Close the grease space at the front of a hollow joint actuator. The piece turns with the output ring. Distances run rearward from that ring's load face.

- The ring has a 3.5 mm deep pocket: 63 mm across, with four 6 mm wide arms to 38.1 mm radius, at 45° and every 90°. The arms' tips and roots are rounded to 2 mm. Behind it is a 43 mm bore, 8 mm long.
- Its threads: M2 in each arm on a 70 mm circle; M4 at 135° and 315° on 51.5 mm.
- The load bolts to the ring's face and must touch nothing else there. Its bore is 49 mm.
- A cable tube's cap seats 3 mm ahead of the face, with a 21.97 x 1 mm pilot and four M2 screws on 43 mm, from 0°.
- A hollow shaft starts at 1.5 mm and turns at 3,000 rpm relative to this piece. Its 25 mm track, from 5 to 8.5 mm, suits a 25 x 32 x 4 seal.
- A circlip turns at 11.3 mm.
- Quantity: 800 a year.

No drive torque passes here, so 6061-T6 is strong enough. The spigot and seal seat are turned in one chucking, which keeps the lip true to the output. The ears are then milled from the disc.

The plate is 3.3 mm thick in a 3.5 mm pocket. It lies 0.2 mm low, and the load bears on the steel ring alone. A 48 mm boss rises through the load's bore to carry the cap, which centres in a 22 mm hole.

Behind the plate, a 42.94 mm spigot fills the ring's bore. Its groove squeezes a 1 mm O-ring by 20%. Inside are the 32 mm seal seat and a 28 mm relief, whose floor stays 1 mm ahead of the turning shaft.

Counterbores sink the four M2 heads below the face. The two M4 countersinks would run into the boss, so 10.1 mm scallops let the screw heads past.

The part in CadQuery (millimetres):

```python
"""Boss plate. Closes the gear at the front, and holds the motor shaft's front seal.

The finished part has z = 0 at the boss's front end, 3 mm ahead of the output ring's load face, and z runs rearward.
The stations (..._AT and BOSS_PLATE_END) also run rearward, but put that load face at -8.
"""

import math
import cadquery as cq

SEALED = 0.06  # play of the spigot that carries an O-ring
EDGE, LEAD = 0.3, 0.5  # broken edge, lead-in chamfer
PITCH = {2: 0.4, 2.5: 0.45, 3: 0.5, 4: 0.7, 6: 1.0}
CLEAR = {2: 2.4, 2.5: 2.9, 3: 3.4, 4: 4.5, 6: 6.6}
CROSS_HEAD = 2.35  # head diameter over thread diameter of ISO 7046, to the cone's sharp edge, and of its ISO 15065 countersink
DRILL_POINT = 140
BOSS_D, BOSS_L = 48, 3
PLATE_D, PLATE_L = 63, 3.5
PLATE_SUNK = 0.2  # the boss plate lies this far under the output ring's face, so that the load seats on the ring alone
EAR_W, EAR_TIP, EAR_R, EAR_PLAY = 6, 38.1, 2, 0.1
OUTPUT_AT = -8
BOSS_AT = OUTPUT_AT - BOSS_L

LOAD_PCD = 70
PLATE_PCD = 51.5
CAP_PCD = 43
PLATE_GROOVE_D = 41.4
PLATE_GROOVE_W = 1.4
PLATE_GROOVE_AT = -2.2
FRONT_SEAL = (25, 32, 4)
FRONT_SEAL_AT = -3
SHAFT_AT = -6.5
PLATE_HUB_D = 43
BOSS_PLATE_END = 1.5
CAP_PILOT_D = 22


def axis_distance(edge):
    return math.hypot(edge.Center().x, edge.Center().y)


def eared_outline(play, height):
    """The boss plate's disc with its four ears; with no play, their pocket in the output ring."""
    shape = cq.Workplane("XY").circle(PLATE_D / 2 - play).extrude(height)
    ears = cq.Workplane("XY").box(2 * (EAR_TIP - play), EAR_W - 2 * play, height, centered=(True, True, False))
    for angle in (45, 135):
        shape = shape.union(ears.rotate((0, 0, 0), (0, 0, 1), angle))
    shape = shape.edges("|Z").filter(lambda e: axis_distance(e) > LOAD_PCD / 2).fillet(EAR_R - play)
    return (
        shape.edges("|Z")
        .filter(lambda e: axis_distance(e) < PLATE_D / 2 + 0.01 and min(abs(e.Center().x), abs(e.Center().y)) > EAR_W)
        .fillet(EAR_R + play)
    )


BLANK_D = 2 * EAR_TIP + 1  # the disc from which the ears are milled
PLATE_SPIGOT_D = PLATE_HUB_D - SEALED
PLATE_AT, PLATE_FACE = OUTPUT_AT + PLATE_SUNK, BOSS_L + PLATE_SUNK
EAR_SEAT = (4.2, 2.3)
SCALLOP_D = 10.1  # lets the countersink and the screw's head past the boss

# half section, as (radius, station)
turned = (
    cq.Workplane("XZ")
    .polyline([
        (CAP_PILOT_D / 2, BOSS_AT + EDGE),
        (CAP_PILOT_D / 2 + EDGE, BOSS_AT),
        (BOSS_D / 2 - 0.2, BOSS_AT),
        (BOSS_D / 2, BOSS_AT + 0.2),
        (BOSS_D / 2, PLATE_AT),
        (BLANK_D / 2, PLATE_AT),
        (BLANK_D / 2, OUTPUT_AT + PLATE_L),
        (PLATE_SPIGOT_D / 2, OUTPUT_AT + PLATE_L),
        (PLATE_SPIGOT_D / 2, PLATE_GROOVE_AT),
        (PLATE_GROOVE_D / 2, PLATE_GROOVE_AT),
        (PLATE_GROOVE_D / 2, PLATE_GROOVE_AT + PLATE_GROOVE_W),
        (PLATE_SPIGOT_D / 2, PLATE_GROOVE_AT + PLATE_GROOVE_W),
        (PLATE_SPIGOT_D / 2, BOSS_PLATE_END - LEAD),
        (PLATE_SPIGOT_D / 2 - LEAD, BOSS_PLATE_END),
        (FRONT_SEAL[1] / 2 + LEAD, BOSS_PLATE_END),
        (FRONT_SEAL[1] / 2, BOSS_PLATE_END - LEAD),
        (FRONT_SEAL[1] / 2, FRONT_SEAL_AT),
        ((FRONT_SEAL[0] + 3) / 2, FRONT_SEAL_AT),
        ((FRONT_SEAL[0] + 3) / 2, SHAFT_AT - 1),
        (CAP_PILOT_D / 2, SHAFT_AT - 1),
    ])
    .close()
    .revolve(360, (0, 0, 0), (0, 1, 0))
    .translate((0, 0, -BOSS_AT))
)

# M2 tapped hole for the cap, with its mouth chamfer and the drill's point
TAP_D, TAP_DEPTH, TAP_MOUTH = 2, 4.3, 2.2
drill_r = (TAP_D - PITCH[2]) / 2
drill_depth = TAP_DEPTH + 1.6 * PITCH[2]  # room for the tap's lead
tapped = (
    cq.Workplane("XZ")
    .polyline([
        (0, 0),
        (TAP_MOUTH / 2, 0),
        (TAP_D / 2, (TAP_MOUTH - TAP_D) / 2),
        (TAP_D / 2, TAP_DEPTH),
        (drill_r, TAP_DEPTH),
        (drill_r, drill_depth),
        (0, drill_depth + drill_r / math.tan(math.radians(DRILL_POINT / 2))),
    ])
    .close()
    .revolve(360, (0, 0, 0), (0, 1, 0))
    .val()
)
cap_holes = cq.Workplane("XY").polarArray(CAP_PCD / 2, 0, 360, 4).eachpoint(lambda loc: tapped.moved(loc))

scallops = cq.Workplane("XY").polarArray(PLATE_PCD / 2, 135, 360, 2).circle(SCALLOP_D / 2).extrude(PLATE_FACE)

# the plate's front face, seen from the front: holes run rearward from it
front = cq.Workplane("YX", origin=(0, 0, PLATE_FACE))

result = (
    turned.intersect(eared_outline(EAR_PLAY, BOSS_PLATE_END - BOSS_AT))
    .cut(scallops)
    .cut(cap_holes)
    .copyWorkplane(front)
    .polarArray(PLATE_PCD / 2, 135, 360, 2)
    .cskHole(CLEAR[4], CROSS_HEAD * 4, 90)
    .copyWorkplane(front)
    .polarArray(LOAD_PCD / 2, 45, 360, 4)
    .cboreHole(CLEAR[2], *EAR_SEAT)
)
```
